Under a mower's engine runs a V-belt, in a tunnel formed by a folded stand on the deck. The tunnel is open at the front and the rear. Close each end, so that clippings and fingers stay out, with a cover that comes off for belt work while the engine stays in place.

Datum: the deck's top, at the stand's end face, on its centreline. The stand is 250 mm wide and 43 mm high outside, in 4 mm plate, with its upper corners rounded to 8 mm. The deck has two M6 threaded inserts, 90 mm to each side and 15 mm out from the stand's end. There is free space outward, but at the front the engine overhangs from above.

It sees vibration, rain and a careless boot, and no working load. 600 a year.

This is a guard with no load but a boot, so 2 mm DC01 sheet is enough, laser cut and folded once to an L.

The upright is 250 mm wide, like the stand, and 42 mm high. That covers the opening and stops 1 mm below the stand's top, so the cover never touches the engine's seat. Its upper corners have a 7 mm radius, to follow the stand's bends.

The foot points outward and is 26 mm long. That puts both screws in front of the cover, where a spanner reaches them under the overhanging engine, and the cover then slides straight out. The 6.6 mm holes lie at ±90 mm and 15 mm out. The foot's free corners are rounded as well, since hands work there. It is painted against wet clippings.

The part in CadQuery (millimetres):

```python
"""Belt cover. Shuts one end of the stand, which lies at y = 0."""

import cadquery as cq

CLEAR = {3: 3.4, 4: 4.5, 5: 5.5, 6: 6.6, 8: 9, 10: 11, 12: 13, 16: 17}  # clearance holes
STAND_W = 250
STAND_H = 43
BELT_COVER_T, BELT_COVER_FOOT, BELT_COVER_BOLT = 2, 26, (90, 15)

bend = 2 * BELT_COVER_T  # outside radius; the inside radius is the thickness

cover = (
    cq.Workplane("YZ")
    .moveTo(0, STAND_H - 1)
    .lineTo(0, bend)
    .tangentArcPoint((bend, 0), relative=False)
    .lineTo(BELT_COVER_FOOT, 0)
    .lineTo(BELT_COVER_FOOT, BELT_COVER_T)
    .lineTo(bend, BELT_COVER_T)
    .tangentArcPoint((BELT_COVER_T, bend), relative=False)
    .lineTo(BELT_COVER_T, STAND_H - 1)
    .close()
    .extrude(STAND_W / 2, both=True)
    .edges("(|Y and >Z) or (|Z and >Y)")
    .fillet(7)
    .copyWorkplane(cq.Workplane("XY", origin=(0, 0, BELT_COVER_T)))
    .pushPoints([(s * BELT_COVER_BOLT[0], BELT_COVER_BOLT[1]) for s in (1, -1)])
    .hole(CLEAR[6])
)

result = cover
```
